We need 1,000 covers a year for the wire feeder that rides on a welding robot's forearm, to keep spatter and grinding dust off the drive and to come off when wire is threaded. The tray below is 342 mm long and 213 mm wide outside, with side walls 45 mm high and end walls 135 mm high, and nothing inside stands taller than those. From the middle of the tray's underside, each long wall has two M4 threads 32 mm up, at 117 mm forward and 100 mm back, and the sockets and screws on the end walls reach up to 110 mm and must stay uncovered.

A lid that drops over the tray from above needs no hinge and leaves the whole drive open once it is off. I fold it from one 1.5 mm DC01 blank, laser cut and powder coated. Steel stands spatter and knocks, and at roughly 0.2 m² it weighs about 2.4 kg.

Outside it is 346 × 217 mm, and its top stands 161 mm above the tray's underside. The long sides come down to 2 mm above that underside and carry 5 mm holes over the four M4 threads. The ends are only 42 mm deep. They stop 119 mm up, which clears the sockets by 9 mm and still overlaps the 135 mm end walls by 16 mm, so spatter has no straight way in.

Inside, the hood is 343 × 214 mm. That leaves 0.5 mm at each end and each side of the tray, less powder coat of some 0.08 mm a face. At the tray's own width of 213 mm, that coat would make the hood about 0.16 mm too tight to drop on. The four screws draw the sides in.

The flanges run on past their bends at the corners and leave a 0.3 mm seam, so the corners need no welding. Where the bends themselves meet, though, a hole 1.5 mm square stays open at each corner of the top, and dust could fall through it. I have each one closed with a dab of silicone sealant, which goes in after coating because powder doesn't hold on it.

The part in build123d (millimetres):

```python
"""Feeder hood, drawn upside down.

The origin is the middle of the top's outer face, x points forward and z down, so the tray's underside lies at z = 161.
"""

import math
from collections import namedtuple
from build123d import *

WAYS = {"+X": ((1, 0, 0), (0, 1, 0)), "-X": ((-1, 0, 0), (0, 1, 0)), "+Y": ((0, 1, 0), (1, 0, 0)),
        "-Y": ((0, -1, 0), (1, 0, 0)), "+Z": ((0, 0, 1), (1, 0, 0)), "-Z": ((0, 0, -1), (1, 0, 0))}
DRILL_POINT = 140
PRESS = 0.01
SLIP = 0.04
LEAD_IN = 0.5  # chamfer at the mouth of a bore
Pocket = namedtuple("Pocket", "at length width radius height")  # at: the middle of its floor
Bore = namedtuple("Bore", "at steps seats", defaults=((),))  # steps: (d, depth from the mouth); seats: the diameters that fit
Notch = namedtuple("Notch", "at length depth", defaults=(1,))  # a V of 90 degrees along x; at: its middle, on the face
Sheet = namedtuple("Sheet", "t outline holes flanges", defaults=((), ()))  # corners (x, y[, radius]); holes (x, y, d) or outlines
Flange = namedtuple("Flange", "a b outline holes", defaults=((),))  # folded up from the edge a-b; (along the edge, height)


def facing(way, x=0, y=0, z=0):
    """A frame at a point, with its z along the way named."""
    return Location(Plane((x, y, z), x_dir=WAYS[way][1], z_dir=WAYS[way][0]))


def corners_of(length, width):
    return [(x * length / 2, y * width / 2) for x, y in ((-1, -1), (1, -1), (1, 1), (-1, 1))]


def oblong(length, width, radius, x=0, y=0):
    return [(x + u, y + v, radius) for u, v in corners_of(length, width)]


def stepped(z, *runs):
    """An outline from z on: (d, up to z) for a cylinder, (d0, d1, up to z) for a cone."""
    points = []
    for run in runs:
        points += [p for p in ((run[0] / 2, z), (run[-2] / 2, run[-1])) if p not in points[-1:]]
        z = run[-1]
    return points


HERE, MIDDLE = Location(), [(0, 0)]
FEEDER_LENGTH = 346
FEEDER_WIDTH = 217  # leaves 0.5 a side over the tray, before coating
FEEDER_HEIGHT = 161
HOOD_T = 1.5
KNOBS, KNOB_Z = (117, -100), 32
HOOD_X, HOOD_Y = FEEDER_LENGTH / 2 - 2 * HOOD_T, FEEDER_WIDTH / 2 - 2 * HOOD_T


def wall(a, b, t, height, holes=(), ears=0):
    """A plain flange over the whole edge. Its ears reach past the bend's ends, and close the corners except where the bends meet; sealant closes those holes after coating."""
    end = math.dist(a, b) + ears
    return Flange(a, b, [(-ears, 2 * t), (-ears, height, 2), (end, height, 2), (end, 2 * t)], holes)


CORNER_SEAM = 0.3
HOOD_CORNERS = corners_of(2 * HOOD_X, 2 * HOOD_Y)
FEEDER_HOOD = Sheet(HOOD_T, HOOD_CORNERS, [], [
    wall(*HOOD_CORNERS[1:3], HOOD_T, 42, ears=2 * HOOD_T), wall(HOOD_CORNERS[3], HOOD_CORNERS[0], HOOD_T, 42, ears=2 * HOOD_T),
    wall(*HOOD_CORNERS[0:2], HOOD_T, FEEDER_HEIGHT - 2, [(HOOD_X + x, FEEDER_HEIGHT - KNOB_Z, 5) for x in KNOBS], HOOD_T - CORNER_SEAM),
    wall(*HOOD_CORNERS[2:4], HOOD_T, FEEDER_HEIGHT - 2, [(HOOD_X - x, FEEDER_HEIGHT - KNOB_Z, 5) for x in KNOBS], HOOD_T - CORNER_SEAM)])


def rounded_path(corners):
    """A closed outline as segments: (start, end) for a line, (start, middle, end, centre) for a corner's arc."""
    turns = []
    for before, here, after in zip([corners[-1], *corners], corners, [*corners[1:], corners[0]]):
        p = Vector(*here[:2])
        if len(here) == 2:
            turns.append((p, p, p, None))
            continue
        u, v = (Vector(*before[:2]) - p).normalized(), (Vector(*after[:2]) - p).normalized()
        half, inward = math.acos(u.dot(v)) / 2, (u + v).normalized()
        centre = p + inward * (here[2] / math.sin(half))
        turns.append((p + u * (here[2] / math.tan(half)), centre - inward * here[2], p + v * (here[2] / math.tan(half)), centre))
    path = []
    for turn, following in zip(turns, [*turns[1:], turns[0]]):
        if turn[3] is not None:
            path.append(turn)
        if (following[0] - turn[2]).length > 1e-6:
            path.append((turn[2], following[0]))
    return path


def outline(shape, at=HERE):
    """A sketch of a circle (x, y, d), or of corners (x, y[, radius])."""
    if isinstance(shape, tuple):
        face = Face(Wire.make_circle(shape[2] / 2, Plane(shape[:2], x_dir=(1, 0, 0))))
    else:
        face = Face(Wire([Edge.make_line(*s) if len(s) == 2 else Edge.make_three_point_arc(*s[:3]) for s in rounded_path(shape)]))
    return (face if face.normal_at().Z > 0 else -face).moved(at)


def pad(shape, z0, z1, at=HERE, mode=Mode.ADD, taper=0):
    """Extrudes an outline from z0 to z1."""
    extrude(outline(shape, at * Pos(0, 0, z0)), z1 - z0, taper=taper, mode=mode)


def point_length(d):
    return d / 2 / math.tan(math.radians(DRILL_POINT / 2))


def cutters(cut):
    """What a notch, a pocket, a stepped bore with its lead-ins, or a pattern of holes takes away."""
    if isinstance(cut, dict):
        return [solid for side in cut.values() for feature in side for solid in cutters(feature)]
    if isinstance(cut, Notch):
        rims = [outline(oblong(cut.length + 2 * r, 2 * r + PRESS, r), cut.at * Pos(0, 0, r - cut.depth)).outer_wire() for r in (SLIP, cut.depth + 1)]
        return [Solid.make_loft(rims, ruled=True)]
    if isinstance(cut, Pocket):
        is_round = cut.length == cut.width == 2 * cut.radius
        floor = outline((0, 0, cut.length) if is_round else oblong(cut.length, cut.width, cut.radius))
        return [Solid.extrude(floor, (0, 0, cut.height + 0.5)).moved(cut.at)]
    if isinstance(cut, Bore):
        corners, top, points = [(0, 0)], 0, MIDDLE
        for d, depth in cut.steps:
            corners += [(d / 2 + LEAD_IN, -top), (d / 2, -top - LEAD_IN)] if d in cut.seats else [(d / 2, -top)]
            corners, top = corners + [(d / 2, -depth)], depth
        corners.append((0, -top))
    else:
        runs = [(cut.sink[0], 0)] if cut.sink else []
        runs += [(cut.thread[0], -cut.thread[2])] if cut.thread else []
        top, points = cut.sink[1] + 0.5 if cut.sink else 0, cut.points
        corners = [(0, top), *stepped(top, *runs, (cut.d, -cut.depth)), (0, -cut.depth - point_length(cut.d))]
    tool = Solid.revolve(outline(corners, facing("-Y")), 360, Axis.Z)
    return [tool.moved(cut.at * Pos(x, y)) for x, y in points]


def machine(*cuts):
    if cuts:
        add([solid for cut in cuts for solid in cutters(cut)], mode=Mode.SUBTRACT)


def flange_frame(flange, t):
    """x along the folded edge, y up, z outward from the flange's inner face."""
    along = (Vector(*flange.b) - Vector(*flange.a)).normalized()
    out = along.cross(Vector(0, 0, 1))
    return Location(Plane(Vector(*flange.a) + out * t, x_dir=along, z_dir=out))


def fold(sheet):
    """A sheet with its holes, and flanges folded up over a radius of one thickness."""
    t = sheet.t
    for face, at in [(sheet, HERE), *[(f, flange_frame(f, t)) for f in sheet.flanges]]:
        if face is not sheet:
            length = math.dist(face.a, face.b)
            root = outline([(0, 0), (length, 0), (length, t), (0, t)], at * Pos(0, 0, -t))
            revolve(root, Axis(at * facing("-X", 0, 2 * t, -t)), 90)
        pad(face.outline, 0, t, at)
        for hole in face.holes:
            pad(hole, 0, t, at, Mode.SUBTRACT)


def sheet_piece(sheet, *cuts):
    with BuildPart() as piece:
        fold(sheet)
        machine(*cuts)
    return piece.part


result = sheet_piece(FEEDER_HOOD)
```
